Design an index finger's first segment, 100 a year. Origin on the knuckle axis; z along the finger, y toward its back.

- Driving arm, steel: x 1.8 to 3.8, y −3.6 to 7.4, ending at z = 22. Its rib reaches x = 6 from z = 13.5, at y 4.2 to 7.4, with an M1.6 thread in its end at (4.2, 5.8). It brings up to 1.6 N m.
- Knuckle: a fork 16 mm wide with a loose-ended 3 mm axle; a gear 16 mm across, 4.4 mm wide, centred at x = −0.7. A clutch 12.6 mm across sits on the gear's −x side. With the finger straight, the fork reaches z = 7.4, and a fixed hood over the gear spans x −5.15 to 1.5 and reaches z = 9.5. The segment bends 90° toward the palm and must clear them all. Cover the gear's palm side.
- Fingertip: turns on a 2 mm pin at z = 35, in a slot 10.9 mm wide.
- Link: x 3.95 to 5.15, from (y, z) = (2.9, 4.3) to (−2.9, 39.6); it swings as the finger bends.
- Grip strip: 5.6 × 14 × 2 mm, on the palm side from z = 10.

The next finger stands 21 mm away. Dry rooms.

The segment is mostly hollows: a fork, a socket, a lane for the link and a tongue for the next joint. Sintered PA12 makes them in one piece. Only the arm's socket is broached and the pin's hole reamed, where fit matters.

The arm is held over about 12 mm of socket. Taking its 2 mm edge alone, 1.6 N m press with at most 6 × 1600 / (2 × 12²) = 33 MPa, below nylon's 48 MPa. One screw through a 2 mm wall keeps the segment on the arm, and a hole from the far end admits the driver.

At the knuckle the segment is 18.8 mm wide, which leaves 2.2 mm to an equal neighbour. Its 1.1 mm cheeks close over the fork and keep the axle in. A 0.8 mm curved guard covers the gear.

The tongue stops at x = 3.65, so the link passes beside it. The end slopes away on the palm side to let the fingertip fold. The strip's pocket is 1.2 mm deep, so the strip stands 0.8 mm out.

The part in FreeCAD (millimetres):

```python
"""Index base."""

import math

import FreeCAD as App
import Part
from FreeCAD import Vector

WHEEL_W = 4.4
CENTRES = 10.7
WHEEL_R = 8
HEAD_Y = 3.3
FORK_IN = (-5.8, 6)
FORK_OUT = (-7.3, 8.7)
FORK_TOP = 7.4
SLOT_Y = CENTRES - HEAD_Y
AXLE_L = 16
PIVOT_D = 2
HUB_SHOULDER = 2.5
WASHER_R = 6.3
CLUTCH_NUT = (8, 1.5)
FINGERS = {"Index": (-31, 245, 0, 35, 45, 14), "Middle": (-10, 245, 0, 42, 45, 20), "Ring": (11, 244, 7, 38, 42.5, 14), "Little": (31.5, 242.5, 12.5, 32, 34, 10)}
DRIVE_SHIFT = -sum(FORK_OUT) / 2
FINGER_HALF, KNUCKLE_HALF, PALMAR, DORSAL, CHEEK_R, CHEEK_X, SHROUD, GAP = 8.3, 9.4, -6.5, 11.3, 7.3, 5.45, 5.7, 0.3
HOOD_IN = WHEEL_R + GAP
HOOD_T = 1.2
GUARD_R, GUARD_HALF, GUARD_TURNS = HOOD_IN + 0.8, 4, (125, 190)  # covers the wheel on the palm's side of the open finger
ARM_Y = (-3.6, SLOT_Y)
ARM_L = 22
ARM_T = 2
ARM_X = (DRIVE_SHIFT + HUB_SHOULDER, DRIVE_SHIFT + HUB_SHOULDER + ARM_T)
RIB_X = 6
RIB_Y = 4.2
RIB_Z = 13.5
ARM_WALL = 2
END_HOLE_AT, END_HOLE_D = (4.2, 5.8), 3.3  # the two holes in the end of a base segment; the screw lies in the right one
END_RELIEF_Y = -0.8  # where the end of a base segment starts to slope toward the palm, clear of the bent tip
HOLLOW_Y = -2.7  # the palmar side of a base segment's hollow
TWIN_X, TWIN_D, TWIN_DEEP = 3.6, 1.8, 1.2  # the pairs of small holes on each side of a joint
LINK_X = 3.95
TONGUE_R = 2.6
STRIP_W, STRIP_T, STRIP_Z, STRIP_PROUD = 5.6, 2, 10, 0.8


def sin(degrees):
    return math.sin(math.radians(degrees))


def cos(degrees):
    return math.cos(math.radians(degrees))


def polar(r, degrees, about=(0, 0)):
    return (about[0] + r * cos(degrees), about[1] + r * sin(degrees))


def block(x0, x1, y0, y1, z0, z1):
    return Part.makeBox(x1 - x0, y1 - y0, z1 - z0, Vector(x0, y0, z0))


def bore(at, way, d, z0, z1):
    """A round bar along way, from z0 to z1 of the point at."""
    way = Vector(*way).normalize()
    return Part.makeCylinder(d / 2, z1 - z0, Vector(*at) + way * z0, way)


def outline(*corners):
    """A polygon in the XY plane; a third number rounds that corner."""
    points = [Vector(c[0], c[1], 0) for c in corners]
    bends = []
    for i, corner in enumerate(corners):
        p = points[i]
        if len(corner) == 2:
            bends.append([p])
            continue
        r = corner[2]
        a = (points[i - 1] - p).normalize()
        b = (points[(i + 1) % len(points)] - p).normalize()
        half = a.getAngle(b) / 2
        middle = p + (a + b).normalize() * (r / math.sin(half) - r)
        bends.append([p + a * (r / math.tan(half)), middle, p + b * (r / math.tan(half))])
    edges = []
    for bend, following in zip(bends, bends[1:] + bends[:1]):
        if len(bend) == 3:
            edges.append(Part.Arc(*bend).toShape())
        edges.append(Part.LineSegment(bend[-1], following[0]).toShape())
    return Part.Face(Part.Wire(edges))


def along_x(x, y, z):
    """A place whose z points along X, and whose x points along Y."""
    return App.Placement(Vector(x, y, z), App.Rotation(Vector(1, 1, 1), 120))


def disc(x0, x1, r, y=0, z=0):
    """A cylinder along X from x0 to x1."""
    shape = Part.makeCylinder(r, x1 - x0)
    shape.Placement = along_x(x0, y, z)
    return shape


def section(z, half, y0, y1, n0, n1, mid):
    """A closed curve at height z. n: 2 an ellipse, 3 full, 6 nearly square."""
    points = []
    count = 5
    for quarter, (reach, n) in enumerate([(y0 - mid, n0), (y1 - mid, n1), (y1 - mid, n1), (y0 - mid, n0)]):
        fine = []
        for k in range(201):
            turn = 90 * (quarter - 1 + k / 200)
            u, v = math.copysign(round(abs(cos(turn)), 12) ** (2 / n), cos(turn)), round(abs(sin(turn)), 12) ** (2 / n)
            fine.append(Vector(half * u, mid + reach * v, z))
        run = [0]
        for a, b in zip(fine, fine[1:]):
            run.append(run[-1] + (b - a).Length)
        for s in [run[-1] * k / count for k in range(count)]:
            i = sum(r <= s for r in run) - 1
            points.append(fine[i] + (fine[i + 1] - fine[i]) * ((s - run[i]) / (run[i + 1] - run[i])))
    points = points[count:] + points[:count]
    curve = Part.BSplineCurve()
    curve.interpolate(Points=points, PeriodicFlag=True, Parameters=[float(i) for i in range(len(points) + 1)])
    return Part.Wire([curve.toShape()])


def sculpted(rows, count):
    """A smooth solid along z through rows, lofted at even steps on curves that never overshoot them."""
    rows = [(*r, (r[2] + r[3]) / 2) for r in rows]
    steps = [math.hypot(b[0] - a[0], max(abs(v - u) for u, v in zip(a[1:4], b[1:4]))) for a, b in zip(rows, rows[1:])]
    rates = [[(v - u) / h for u, v in zip(a, b)] for a, b, h in zip(rows, rows[1:], steps)]
    slopes = [rates[0], *([2 * p * q / (p + q) if p * q > 0 else 0 for p, q in zip(a, b)] for a, b in zip(rates, rates[1:])), rates[-1]]
    wires = []
    for i in range(count):
        s, k = i * sum(steps) / (count - 1), 0
        while k < len(steps) - 1 and s > steps[k]:
            s, k = s - steps[k], k + 1
        t, h = s / steps[k], steps[k]
        wires.append(section(*[(1 + 2 * t) * (1 - t) ** 2 * a + t * (1 - t) ** 2 * h * p + t * t * (3 - 2 * t) * b + t * t * (t - 1) * h * q
                               for a, b, p, q in zip(rows[k], rows[k + 1], slopes[k], slopes[k + 1])]))
    return Part.makeLoft(wires, True, False, False, 8)


ARM_SEAT = (*END_HOLE_AT, ARM_L + ARM_WALL)


def side_view(x0, x1, *corners):
    """A prism from x0 to x1 through corners (y, z)."""
    shape = outline(*corners).extrude(Vector(0, 0, x1 - x0))
    shape.Placement = along_x(x0, 0, 0)
    return shape


def twin_holes(y, z, way):
    return [bore((side * TWIN_X, y, z), way, TWIN_D, -TWIN_DEEP, 2) for side in (-1, 1)]


name = "Index"

length, strip = FINGERS[name][3], FINGERS[name][5]
end, step = length - SHROUD - GAP, HOOD_IN + HOOD_T + 0.5
rows = [(-9, KNUCKLE_HALF, PALMAR, DORSAL, 6, 4.5), (6, KNUCKLE_HALF, PALMAR, DORSAL + 0.1, 6, 4.5), (20, FINGER_HALF, PALMAR, DORSAL + 0.1, 3.2, 2.7),
        (length + 6, FINGER_HALF - 0.1, PALMAR + 0.1, DORSAL - 0.3, 3.2, 2.6)]
base = sculpted(rows, 14)

# Side view: round cheeks at the knuckle, a square end with a relief toward the palm
cheeks = disc(-10, 10, CHEEK_R).common(block(-10, 10, PALMAR + 1.7, 8, -8, 0))
side = side_view(-10, 10, (PALMAR + 1.7, 0), (CHEEK_R, 0), (CHEEK_R, step, 1.5), (13, step + 1), (13, end), (END_RELIEF_Y, end),
                 (-8, end - 5), (-8, 3.4), (PALMAR + 1.7, 3.4))
base = base.common(cheeks.fuse(side).removeSplitter())

# Fork over the wheel and its hood, and over the housing's lugs; the cheeks shut the axle and the link's pin in
base = base.cut(disc(-CHEEK_X, CHEEK_X, step + 0.4).common(block(-CHEEK_X, CHEEK_X, -4.6, 12, -12, 12)))
base = base.cut(block(-CHEEK_X, CHEEK_X, 0, 14, 0, step))
base = base.cut(side_view(-AXLE_L / 2 - GAP, AXLE_L / 2 + GAP,
                          (-12, -12), (14, -12), (14, FORK_TOP + 0.5), (0.9, FORK_TOP + 0.5), (-2.3, 3.4), (-12, 3.4)))
for r, half in ((GUARD_R, GUARD_HALF), (CHEEK_R + 0.2, DRIVE_SHIFT + FORK_IN[1] - GAP)):
    wedge = side_view(-half, half, (0, 0), *[polar(15, turn) for turn in GUARD_TURNS])
    base = base.fuse(disc(-half, half, r).common(wedge)).removeSplitter()
for r, half in ((HOOD_IN, WHEEL_W / 2 - DRIVE_SHIFT + GAP), (WASHER_R + GAP, CHEEK_X)):
    base = base.cut(disc(-half, half, r))
base = base.cut(disc(DRIVE_SHIFT + FORK_IN[0] - GAP, DRIVE_SHIFT, CLUTCH_NUT[0] / cos(30) / 2 + GAP))

# Tongue of the middle joint, with its rib
tongue = side_view(GAP - CHEEK_X, LINK_X - GAP, (-1.2, end - 1), (4.8, end - 1), (4.8, end + 1), (2.3, length + 1), (-1.2, length))
tongue = tongue.fuse(disc(GAP - CHEEK_X, LINK_X - GAP, TONGUE_R, 0, length)).removeSplitter()
rib = side_view(-2.3, 2.3, (2, end - 1), (8, end - 1), (8, end + 2.5, 2), (2, length + 1.4))
base = base.fuse(tongue).fuse(rib).removeSplitter()

# Hollow, socket of the hub's arm, and the lane of the link
hollow = outline((-CHEEK_X, HOLLOW_Y, 2.5), (0, HOLLOW_Y, 1), (0, 9, 1), (-CHEEK_X, 9, 3)).extrude(Vector(0, 0, end - step))
lane_bend = end - 6
pocket_y = PALMAR - STRIP_PROUD + STRIP_T
pocket = block(-STRIP_W / 2 - 0.1, STRIP_W / 2 + 0.1, pocket_y - 3, pocket_y, STRIP_Z - 0.1, STRIP_Z + strip + 0.1)
pocket = pocket.makeFillet(0.9, [e for e in pocket.Edges if e.BoundBox.YLength > 2.9])
cuts = [
    hollow.translated(Vector(0, 0, step - 2)),
    block(*ARM_X, *ARM_Y, 0, ARM_L),
    block(ARM_X[1], RIB_X + GAP, RIB_Y - GAP, ARM_Y[1] + GAP, HOOD_IN - 1, ARM_L),
    side_view(ARM_X[1], CHEEK_X, (-2.9, 5), (6.4, 5), (3, lane_bend), (1, length), (-9, length), (-9, length - 15), (-2.9, 0.6 * (length - 14))),
    block(ARM_X[1], CHEEK_X, 0, RIB_Y, RIB_Z, min(ARM_L, lane_bend)),  # the lane opens into the rib's room
    *[bore((side * END_HOLE_AT[0], END_HOLE_AT[1], 0), (0, 0, 1), END_HOLE_D, ARM_L + ARM_WALL, length) for side in (-1, 1)],
    bore(ARM_SEAT, (0, 0, 1), 1.9, -ARM_WALL, 0),
    pocket,
    *twin_holes(PALMAR, STRIP_Z - 2, (0, -1, 0)),
    *twin_holes(-5, end - 2.7, (0, -3, 4)),
    disc(-10, 10, PIVOT_D / 2, 0, length),
]
for tool in cuts:
    base = base.cut(tool)

result = base.removeSplitter()
Part.show(result)
```
